This piece carries a power semiconductor's current and heat into a heat sink, and it is the part the fitter turns. Heights are from the heat sink face.

- Heat sink: tapped M24 x 1.5, 22 mm deep; flat round the hole.
- Tool: 41 mm ring spanner, 30 N m.
- A molybdenum disc, 30 mm across, is pressed on it at height 10.5 with 5,250 N. The contact is dry.
- A PTFE liner, 31.7 outside and 30.3 inside, stands round the disc at height 10.
- A steel ring, bore 32, outside 40.5 and 1.5 thick, is joined gas-tight at height 8. A steel tube of the same bore stands on the ring. Both must be centred.
- It passes 250 A mean and 380 W.
- 20,000 a year.

Heat and current both ask for copper. I take the oxygen-free grade, because ordinary copper can turn brittle in a reducing brazing furnace.

Hexagon bar would need 384 g for a piece of about 190 g, so a slug is formed cold, its hexagon trimmed, and the rest turned.

The stud is 19 mm long. A relief 3 mm wide and 21.7 mm across ends the thread, so the 40 mm seat closes flat on the heat sink. At 30 N m the pull is about 6,250 N, or 17 MPa in the relief's 370 mm².

The hexagon is 8 mm high, with its corners turned to 45 mm. Above it, a boss of 31.8 mm rises 2 mm: 1.5 mm centres the ring and the last 0.5 mm the tube. A 30 mm pedestal stands 0.5 mm higher, so its face can be lapped without touching the liner's floor.

The model, in OpenSCAD:

```openscad
// Base.

$fn = 96;

PLAY = 0.2;
STUD_D = 24;
STUD_L = 19;
STUD_CHAMFER = 1;
RELIEF_D = 21.7;
RELIEF_W = 3;
CENTRE_D = 7;
HEX_AF = 41;
HEX_D = 45;
HEX_H = 8;
HEX_CHAMFER = 1.4;
SEAT_D = 40;
FLANGE_D = 40.5;
PEDESTAL_D = 30;
PEDESTAL_H = 0.5;
BOSS_H = 2;  // the boss centres the weld ring and the retaining tube
RETAINER_BORE = 32;
FLOOR_Z = HEX_H + BOSS_H;
ANODE_Z = FLOOR_Z + PEDESTAL_H;
BOSS_D = RETAINER_BORE - PLAY;  // 0.08 of the play is left at brazing heat
eps = 0.01;

module turned_body() {
    rotate_extrude()
        polygon([
            [0, CENTRE_D / 2 - STUD_L],
            [CENTRE_D / 2, -STUD_L],
            [STUD_D / 2 - STUD_CHAMFER, -STUD_L],
            [STUD_D / 2, STUD_CHAMFER - STUD_L],
            [STUD_D / 2, -RELIEF_W],
            [RELIEF_D / 2, -RELIEF_W],
            [RELIEF_D / 2, 0],
            [SEAT_D / 2, 0],
            [HEX_D / 2, HEX_CHAMFER],
            [HEX_D / 2, HEX_H - HEX_CHAMFER],
            [FLANGE_D / 2, HEX_H],
            [BOSS_D / 2, HEX_H],
            [BOSS_D / 2, FLOOR_Z],
            [PEDESTAL_D / 2, FLOOR_Z],
            [PEDESTAL_D / 2, ANODE_Z],
            [0, ANODE_Z]
        ]);
}

module hex_flats() {
    translate([0, 0, -eps])
        linear_extrude(HEX_H + 2 * eps)
            difference() {
                circle(r = HEX_D);
                circle(r = HEX_AF / 2 / cos(30), $fn = 6);
            }
}

difference() {
    turned_body();
    hex_flats();
}
```
